We need the lamination for an eight-pole rotor core, 80 mm long and turning at up to 2,000 rpm in a stator bore of 85 mm. Eight radial rows of ferrite blocks, 10 mm thick and 22 mm deep, lie between the poles, with 86 g of magnet in each row; the core is bonded on a non-magnetic sleeve of 35.94 mm, and a 5 mm rod passes through each pole on a 62 mm circle. The torque should be smooth, little flux may leak past the magnets' inner ends, and 3.2 million sheets go out a year.

A progressive die stamps the whole outline from 0.5 mm M400-50A, so the fine shapes below cost nothing extra per sheet.

Each pole's face is an arc of 35 mm radius that peaks at 42 mm from the axis. The air gap is 0.5 mm at the pole's middle and grows to about 0.9 mm at its edges, which smooths the torque.

The poles must come out of the die as one sheet, yet steel at the magnets' feet shorts them. A ring only 0.5 mm wide at its narrowest joins them there; it saturates, and over 80 mm leaks about 40 mm² x 2 T = 0.08 mWb a magnet row.

The slots are 10.2 mm wide and open outward through a 7 mm gap. The lips left on either side hold the magnets, which pull 0.086 x 0.0296 x 209² = 111 N a row at full speed. Rod holes are 5.1 mm, which leaves room for adhesive.

The part in CadQuery (millimetres):

```python
"""Rotor lamination. Eight pole pieces on a thin bridge ring; the crowned faces smooth the torque."""

import math
import cadquery as cq

SHEET = 0.5
BORE_D = 85
POLES, AIR_GAP, CROWN_R = 8, 0.5, 35
ROTOR_R = BORE_D / 2 - AIR_GAP
ROTOR_BORE, BRIDGE = 36, 0.5
MAGNET_T = 10
MAGNET_H = 22
MAGNET_PLAY = 0.1
LIP_GAP = 7
MAGNET_FOOT = ROTOR_BORE / 2 + BRIDGE
ROD_PCD = 62
ROD_HOLE = 5.1


def polar(r, angle):
    return r * math.cos(math.radians(angle)), r * math.sin(math.radians(angle))


def ring_of(pcd, count, first=0):
    return [polar(pcd / 2, first + k * 360 / count) for k in range(count)]


RODS = ring_of(ROD_PCD, POLES, 180 / POLES)
MAGNET_SLOT_SIDE = [(MAGNET_FOOT, MAGNET_T / 2 + MAGNET_PLAY), (MAGNET_FOOT + MAGNET_H + 2 * MAGNET_PLAY, MAGNET_T / 2 + MAGNET_PLAY),
                    (MAGNET_FOOT + MAGNET_H + 2 * MAGNET_PLAY, LIP_GAP / 2), (ROTOR_R + 1, LIP_GAP / 2)]
MAGNET_SLOT = [(x, -y) for x, y in MAGNET_SLOT_SIDE] + MAGNET_SLOT_SIDE[::-1]
ROTOR_AF = 2 * (CROWN_R + (ROTOR_R - CROWN_R) * math.cos(math.pi / POLES))
ROTOR_RIM = ring_of(ROTOR_AF / math.cos(math.pi / POLES), POLES, 180 / POLES)

lamination = (
    cq.Workplane("XY")
    .polyline(ROTOR_RIM).close()
    .extrude(SHEET)
    .edges("|Z").fillet(CROWN_R)
    .faces(">Z").workplane(origin=(0, 0, 0))
    .hole(ROTOR_BORE)
    .pushPoints(RODS)
    .hole(ROD_HOLE)
)

magnet_slot = cq.Workplane("XY").polyline(MAGNET_SLOT).close().extrude(SHEET)
for k in range(POLES):
    lamination = lamination.cut(magnet_slot.rotate((0, 0, 0), (0, 0, 1), k * 360 / POLES))

result = lamination
```
